- Carries the elbow motor of a robot on a hub, past a lever that swings round the same axis.
- Datum: the motor's face, z = 0; the hub lies toward minus z.
- Hub: end face at z −56, bore 84, six M10 threads on a 122 circle. Two bearings on the hub end flush with that face; their inner rings, 160 bore, must be clamped by this part over a face up to 172 across. A laminated shim, 1 thick, lies behind the rings and can be peeled at assembly.
- Lever: its screw heads, 10 wide, reach out to 236 across and up to z −45. They sweep round and must not touch.
- Motor: 28 kg; pilot 180, just under 4 long; four M12 screws on a 215 circle at 45°.
- Pinion hub 50 across through the middle, with a hard track at z −20 to −28. Oil on the hub's side.
- Pinion to run within a few hundredths of centre.
- Quantity 400 a year.

The part is wide at the motor and narrow at the hub, with the lever's screws sweeping between. I turn it as a mushroom: a head of 244 for the motor's screws, a stem of 172, and a cone between them from z −40 to −30. Over the inner edge of the screw heads, at 216, the cone is at about z −34, so they pass with 11 mm to spare.

The stem's end face is to press on the bearings' inner rings, but as drawn it does not surely reach them. Each ring, 20 wide, may be up to 0.25 narrower and never wider, so over a shim of 1 the pair ends anywhere from flush to 0.5 under the hub's face. The flat face then lands on the hub, and peeling the shim only sinks the rings further. The shim must be bought 2 thick and peeled until the rings stand a few hundredths proud of the hub. A spigot 22 long fits the hub's 84 bore with 0.02 of play and has an O-ring. The motor's pilot and a 68 bore for a 50 × 68 × 8 lip seal are cut on the same axis.

The six M10 screws lie inside the motor's pilot, so their heads must vanish. They sit in 18 mm counterbores with floors at z −16 and end 2.5 mm under the motor. 6061 is ample for a 28 kg motor.

CAD program (CadQuery, mm):

```python
"""Elbow motor flange."""

import cadquery as cq

EDGE = 0.6  # chamfer on turned edges
PILOT_SLIP = 0.02  # off each pilot that centres a pinion or the centre gear in its reducer
CORD_GROOVE = (4.2, 2.5)
MOTOR_PILOT = 180  # IEC 60072 flange FF215
MOTOR_BOLT_CIRCLE = 215
MOTOR_PILOT_DEPTH = 4
ARM_SEAL = (50, 68, 8)
SEAL_Z = -20  # under a motor's flange; there the pinion's hub has 60 HRC and is plunge-ground
SEAL_FLOOR = SEAL_Z - ARM_SEAL[2]
HOST = 50  # thickness of the bosses that hold a pin

LEVER_Y = (114, 114 + HOST)
HUB_SHOULDER = 172
ELBOW_MOTOR_Y = 220
HUB_BOLT_CIRCLE = 122
HUB_BORE = 84
ELBOW_FLANGE_DEPTH = ELBOW_MOTOR_Y - LEVER_Y[1]
ELBOW_FLANGE_END, ELBOW_RING_Z = -ELBOW_FLANGE_DEPTH - 22, -ELBOW_FLANGE_DEPTH - 16

# diameters and heights
ELBOW_FLANGE = [
    (ARM_SEAL[0] + 6, ELBOW_FLANGE_END),
    (HUB_BORE - PILOT_SLIP, ELBOW_FLANGE_END),
    (HUB_BORE - PILOT_SLIP, -ELBOW_FLANGE_DEPTH),
    (HUB_SHOULDER, -ELBOW_FLANGE_DEPTH),
    (HUB_SHOULDER, -40),
    (244, -30),
    (244, 0),
    (MOTOR_PILOT, 0),
    (MOTOR_PILOT, -MOTOR_PILOT_DEPTH),
    (ARM_SEAL[1], -MOTOR_PILOT_DEPTH),
    (ARM_SEAL[1], SEAL_FLOOR),
    (ARM_SEAL[0] + 6, SEAL_FLOOR),
]
OUTSIDE_CORNERS = [ELBOW_FLANGE[i] for i in (0, 1, 3, 5, 6, 7, 9, 11)]


def is_outside_corner(edge):
    return any(
        abs(edge.radius() - d / 2) < 0.001 and abs(edge.Center().z - z) < 0.001
        for d, z in OUTSIDE_CORNERS
    )


# turned body
part = (
    cq.Workplane("XZ")
    .polyline([(d / 2, z) for d, z in ELBOW_FLANGE])
    .close()
    .revolve(360, (0, 0, 0), (0, 1, 0))
    .edges("%CIRCLE")
    .filter(is_outside_corner)
    .chamfer(EDGE)
)

# The groove of an O-ring that seals in the hub's bore
groove_d = HUB_BORE - 2 * CORD_GROOVE[1]
part = part.cut(
    cq.Workplane("XY", origin=(0, 0, ELBOW_RING_Z - CORD_GROOVE[0] / 2))
    .circle(groove_d / 2 + 8)
    .circle(groove_d / 2)
    .extrude(CORD_GROOVE[0])
)

# M10 hub bolts, their heads sunk to z = -16
part = (
    part.copyWorkplane(cq.Workplane("XY", origin=(0, 0, -MOTOR_PILOT_DEPTH)))
    .polarArray(HUB_BOLT_CIRCLE / 2, 0, 360, 6)
    .cboreHole(11, 18, 16 - MOTOR_PILOT_DEPTH)
)

# M12 motor bolts: thread 20 deep, tap drill 24 deep
part = (
    part.copyWorkplane(cq.Workplane("XY"))
    .polarArray(MOTOR_BOLT_CIRCLE / 2, 45, 360, 4)
    .cboreHole(10.2, 12, 20, depth=24)
)

result = part
```
